Design the front shell of a toy guitar that lights up along its neck. Measure u along the neck from its root, v across, and height forward from the seam.

The rear shell sets the shared outline: body from u −56 to 9, neck and head on to 87. It offers a round 1.9 mm hole at (−46, 2) and slots at (−8, 14) and (75, 0). A lamp board lies with its face on the seam, on 1.8 mm posts at u −2 and 54 that stand 2.5 high; its lamps, in four colours, are at u 3, 14, 25 and 36, and nothing else keeps it down.

A toy hand holds the guitar at (46.6, −9.2) in a round seat of 9.28 mm radius. Its white fingers lie across the neck's front from u 33 to 60. Its screw goes in from the front at v −13, and two 1.8 mm pins enter 5.4 mm either side of the hand's centre, at v −10.3. A child may pull with 67 N at (−21.7, 1). A 1.1 mm white trim plate needs locating on the body. Quantity: 200,000 yearly.

Light and strength compete in the neck. The pull acts about 59 mm from the edge of the hand's seat, making 4 N m, so neck and lobe have 2.1 mm walls while the body has 1.4. With the rear shell glued on, the neck's section modulus is about 145 mm³, giving 27 MPa before its rounded edges and the lamp pockets are counted. That needs a pull test.

Clear ABS, tinted green, passes all four colours. Round pockets, 4 mm across, thin the neck to 1 mm over each lamp. Over the lamp at u 36, a pocket from u 34 to 38 would lie wholly under a fingertip, which would hide its lamp. The pockets therefore stand at u 3, 12, 21 and 30, and the last ends 1 mm short of the finger. The lamp board's designer is asked to move the second, third and fourth lamps 2, 4 and 6 mm toward the body, to lie under them. That must be settled before the tool is made: where the lamps stand now, the second lies at its pocket's rim, the third 2 mm outside its own, and the fourth under the finger. Two tubes bored 2.4 mm press the board down without gripping its posts.

One locating pin fits the rear's round hole and two fit its slots, so shrinkage does not force the halves. The lobe has holes for the hand's pins and screw head. Three hollow knobs and a raised pickup locate the trim plate; strings and pegs are moulded in. A two-plate injection tool forms it all.

The part in CadQuery (millimetres):

```python
"""Guitar front."""

import math
import cadquery as cq

WALL, RIB, PLAY = 1.6, 1.2, 0.1
DRAFT = 1
WELL_BORE = 4.9
DOWEL_D = 1.8
DOWEL_LENGTH = 2.5
SOCKET_D = 4
CORNER_R = WALL / 2
SEAM_WIDTH = 0.8
SHOULDER_Z = 100
WRIST = (48.8, -33.5)  # the middle of the left sleeve's end
GLOVE_WALL = 1.4
CUFF_R = 9.5
CUFF_LENGTH = 7.5
GLOVE_DEPTH = 22.4
PALM = ((0, 0), 11.5, 5.5)  # centre, radius, height
GLOVE_DOWELS = ((-4.5, -3.2), (5.4, 1.2))
GUITAR_AT, GUITAR_SLOPE, GUITAR_HALF, GUITAR_WALL, NECK_WALL = (2.5, -50, 89.5), 24, 5, 1.4, 2.1
GUITAR_EDGE = ((0, 0), (1.3, 0.05), (2.6, 0.2), (3.8, 0.6), (4.6, 1.3), (GUITAR_HALF, 2.3))  # height and inset of the body's round edge
GUITAR_OUTLINE = ((0, 0.5), (3, 5.5), (5.8, 11), (9.3, 15.3), (6.3, 19.5), (-3, 20.6), (-14.5, 18), (-25, 20), (-36, 24.3), (-44.8, 23), (-51, 16.7), (-55.2, 8), (-56.3, -1), (-54, -12.5),
                  (-47.5, -20.3), (-39.5, -22.2), (-28.5, -19.3), (-15, -17.8), (-3, -21), (2.8, -18.8), (1.3, -14.5), (-3.3, -10.8), (-2.3, -4))
NECK_OUTLINE, NECK_HEIGHT = ((-11, -6.8), (68, -4.9), (68, 4.9), (-11, 6.8)), 5.6
HEAD_OUTLINE, HEAD_HEIGHT = ((63, -5.6), (67.5, -8), (84, -7.4), (85, -3.6), (87.3, 0), (85, 3.6), (84, 7.4), (67.5, 8), (63, 5.6)), 5.9
TUNER_BAR, TUNER_PEGS, TUNER_PEG_R = (70, 81.5, 9.6, 1.4), ((70, 74.5, 79), 2.5), 1.6
STRING_COUNT, STRING_PITCH, STRING_SPAN, FRET = 4, 2, (-9.3, 62), (8.5, 9.4)
KNOBS = ((-36.5, -9.7), (-27.3, -9.2), (-18.1, -8.7))
KNOB_D = 5.6
KNOB_HEIGHT = 2.6
PICKUP = (7.2, 11, 1.5)
PICKUP_AT = (-21.7, 1)
GUITAR_DOWELS = ((-46, 2), (-8, 14), (75, 0))  # the first sets the halves to each other, the others lie in slots that point at it
GRIP_SCREW = -3.8
GLUE_GAP = 0.05
LED_POSTS = (-2, 54)
LED_PLACES = (3, 12, 21, 30)  # the last pocket ends 1 mm short of the hand's first finger
LED_KEEPER_BORE = 2.4  # the tubes that keep the board down pass its posts freely
LOBE_RIB_AT, LOBE_GUSSET = -4.3, ((14.5, -4.4), (8.4, -8.2))  # the gusset's corners, from the grip and from the neck's middle
LAMP_WINDOW_D, LAMP_WINDOW_WALL = 4, 1  # the neck is thinned over each lamp
SLOPE = math.radians(GUITAR_SLOPE)
GUITAR = cq.Plane(origin=GUITAR_AT, xDir=(math.cos(SLOPE), 0, math.sin(SLOPE)), normal=(0, -1, 0))
GRIP = GUITAR.toLocalCoords(cq.Vector(WRIST[0], WRIST[1] - GLOVE_DEPTH - PLAY, SHOULDER_Z))  # the middle of the left glove's seam, on the guitar


def lean(length, angle=DRAFT):
    return abs(length) * math.tan(math.radians(angle))


def peg(at, z0, z1, d, draft):
    """A round along Z, d across at z0, that widens toward z1 by its draft."""
    return cq.Solid.makeCone(d / 2, d / 2 + lean(z1 - z0, draft), z1 - z0, cq.Vector(at[0], at[1], z0), cq.Vector(0, 0, 1))


def loop(outline, z, grow=0.0):
    """A closed curve through anticlockwise points, moved outward by grow."""
    points = [cq.Vector(*p) for p in outline]
    after, before = points[1:] + points[:1], points[-1:] + points[:-1]
    moved, run = [], [0.0]
    for a, p, b in zip(before, points, after):
        way = ((p - a).normalized() + (b - p).normalized()).normalized()
        moved.append(p + cq.Vector(way.y * grow, -way.x * grow, z))
        run.append(run[-1] + (b - p).Length)
    return cq.Wire.assembleEdges([cq.Edge.makeSpline(moved, periodic=True, parameters=run)])


def prism(outline, z0, z1, grow=0.0, draft=0.0):
    """A curved outline at z0, that widens toward z1 by its draft."""
    return cq.Workplane(obj=cq.Solid.makeLoft([loop(outline, z0, grow), loop(outline, z1, grow + lean(z1 - z0, draft))], True))


def dowel(at, root):
    """A locating pin on a shouldered post."""
    return cq.Workplane(obj=peg(at, 0, root, DOWEL_D + 1, DRAFT)).union(peg(at, -DOWEL_LENGTH, 1, DOWEL_D - 0.2, 2))


def socket(at, root, bore):
    """The tube that takes a locating pin; it is cored down to the wall."""
    return cq.Workplane(obj=peg(at, 0, root, SOCKET_D, DRAFT)).cut(peg(at, -1, root + 1, bore, -DRAFT))


def plank(outline, height, wall=0.0):
    """The neck or the head of the guitar: a drafted slab with round edges, or the room in it."""
    plan = cq.Wire.makePolygon([cq.Vector(*p) for p in outline], close=True)
    rings = [(-0.3, wall), (height - wall, wall + lean(height, 3))] if wall else [(0, 0), (height, lean(height, 3))]
    wires = [(plan.offset2D(-inset, "intersection")[0] if inset else plan).translate(cq.Vector(0, 0, z)) for z, inset in rings]
    return cq.Workplane(obj=cq.Solid.makeLoft(wires, True)).edges("not <Z").fillet(CORNER_R if wall else RIB)


def grip_radius(z):
    """The guitar's spigot follows the taper inside the left palm."""
    rim, cuff = PALM[1], CUFF_LENGTH - GLOVE_DEPTH
    return rim + (CUFF_R - rim) * (z - GRIP.z - 0.2) / (cuff - 0.2) - GLOVE_WALL - GLUE_GAP


def grip_lobe(wall=0.0):
    """The round lobe under the neck that lies inside the left glove, or the room in it."""
    z0, z1 = -0.3 if wall else 0, NECK_HEIGHT - wall
    r0, r1 = grip_radius(0), grip_radius(0) - lean(z1, 3)
    place = cq.Location(cq.Plane(origin=(GRIP.x, GRIP.y, z0), xDir=(0, -1, 0), normal=(0, 0, 1)))
    lobe = cq.Workplane(obj=cq.Solid.makeCone(r0 - wall, r1 - wall, z1 - z0).moved(place))
    return lobe.faces(">Z").edges().fillet(CORNER_R) if wall else lobe


def lobe_gusset():
    """It blends the neck into the lobe, behind the fingers."""
    (root, high), (tip, low) = LOBE_GUSSET
    corners = ((-root, 0), (-root, high), (-tip, low), (tip, low), (root - 1.5, high + 0.5), (root - 1.5, 0))
    return plank([(GRIP.x + u, v) for u, v in corners], NECK_HEIGHT - PLAY)


def guitar_form(wall=0.0, neck_wall=0.0):
    """Neck and lobe carry the whole guitar, and have thicker walls than body and head."""
    if wall:
        body = prism(GUITAR_OUTLINE, -0.3, GUITAR_HALF - wall, -wall, -8).faces(">Z").edges().fillet(CORNER_R)
    else:
        body = cq.Workplane(obj=cq.Solid.makeLoft([loop(GUITAR_OUTLINE, z, -inset) for z, inset in GUITAR_EDGE]))
    return (
        body.union(plank(NECK_OUTLINE, NECK_HEIGHT, neck_wall))
        .union(plank(HEAD_OUTLINE, HEAD_HEIGHT, wall))
        .union(grip_lobe(neck_wall))
    )


def tuners():
    start, end, out, radius = TUNER_BAR
    bend = radius * math.sqrt(0.5)
    bar = (
        cq.Workplane(origin=(0, out, 0))
        .moveTo(start - radius, 0)
        .threePointArc((start - bend, bend), (start, radius))
        .lineTo(end, radius)
        .threePointArc((end + bend, bend), (end + radius, 0))
        .close()
        .revolve(180, (0, 0, 0), (1, 0, 0))
    )
    web = cq.Workplane(origin=((start + end) / 2, out - 1.3, 0)).rect(end - start - 2, 2.6).extrude(0.9)
    bar = bar.union(web)
    return bar, bar.mirror("XZ")


def guitar_relief():
    """Strings, fret, tuning pegs, knobs and the framed pickup, each sunk a little into the face that carries it."""
    knobs = (
        cq.Workplane(origin=(0, 0, GUITAR_HALF - 0.5))
        .pushPoints(KNOBS)
        .circle(KNOB_D / 2)
        .extrude(KNOB_HEIGHT + 0.5)
        .faces(">Z").edges().fillet(1)
    )
    pegs = (
        cq.Workplane(origin=(0, 0, HEAD_HEIGHT - 0.5))
        .pushPoints([(u, way * TUNER_PEGS[1]) for u in TUNER_PEGS[0] for way in (-1, 1)])
        .circle(TUNER_PEG_R)
        .extrude(RIB + 0.5)
        .faces(">Z").edges().fillet(1)
    )
    pickup = (
        cq.Workplane(origin=(*PICKUP_AT, GUITAR_HALF - 0.5))
        .rect(*PICKUP[:2])
        .extrude(PICKUP[2] + 0.5 + 0.4)
        .edges("|Z").fillet(0.6)
        .faces(">Z").workplane()
        .rect(PICKUP[0] - 1.4, PICKUP[1] - 1.4)
        .cutBlind(-0.4)
        .rarray(1, STRING_PITCH, 1, STRING_COUNT)
        .rect(PICKUP[0] - 1, 1)
        .extrude(-0.4)
    )
    strings = (
        cq.Workplane(origin=(sum(STRING_SPAN) / 2, 0, NECK_HEIGHT - 0.5))
        .rarray(1, STRING_PITCH, 1, STRING_COUNT)
        .rect(STRING_SPAN[1] - STRING_SPAN[0], 0.7)
        .extrude(0.8)
    )
    fret = cq.Workplane(origin=(FRET[0], 0, NECK_HEIGHT - 0.5)).rect(SEAM_WIDTH, FRET[1]).extrude(0.8)
    return knobs, pegs, pickup, strings.union(fret)


def lamp_windows():
    return [peg((u, 0), 1, NECK_HEIGHT - LAMP_WINDOW_WALL, LAMP_WINDOW_D, -DRAFT) for u in LED_PLACES]


def knob_cores():
    return [peg(at, 1, GUITAR_HALF + KNOB_HEIGHT - GUITAR_WALL, KNOB_D - 2.4, -DRAFT) for at in KNOBS]


top = NECK_HEIGHT
front = guitar_form()
for part in (lobe_gusset(), *tuners(), *guitar_relief()):
    front = front.union(part)
for room in (guitar_form(GUITAR_WALL, NECK_WALL), *knob_cores(), *lamp_windows()):
    front = front.cut(room)
for at in GUITAR_DOWELS:
    front = front.union(dowel(at, GUITAR_HALF - 0.3))
for u in LED_POSTS:
    front = front.union(socket((u, 0), GUITAR_HALF - 0.3, LED_KEEPER_BORE))

# the neck's lower wall runs on through the lobe
grow = 2 * lean(top - 1)
lobe_rib = (
    cq.Workplane(origin=(GRIP.x, LOBE_RIB_AT, 0))
    .rect(12, NECK_WALL)
    .workplane(offset=top - 1)
    .rect(12 + grow, NECK_WALL + grow)
    .loft(ruled=True)
)
front = front.union(lobe_rib)

# holes in the lobe for the screw and for the glove's pins
holes = (
    cq.Workplane(origin=(GRIP.x, GRIP.y, top))
    .moveTo(0, GRIP_SCREW)
    .circle(WELL_BORE / 2)
    .transformed(rotate=(0, 0, -GUITAR_SLOPE))
    .pushPoints(GLOVE_DOWELS)
    .circle((DOWEL_D + 0.1) / 2)
    .extrude(-NECK_WALL - 0.5)
)
front = front.cut(holes)

result = front
```
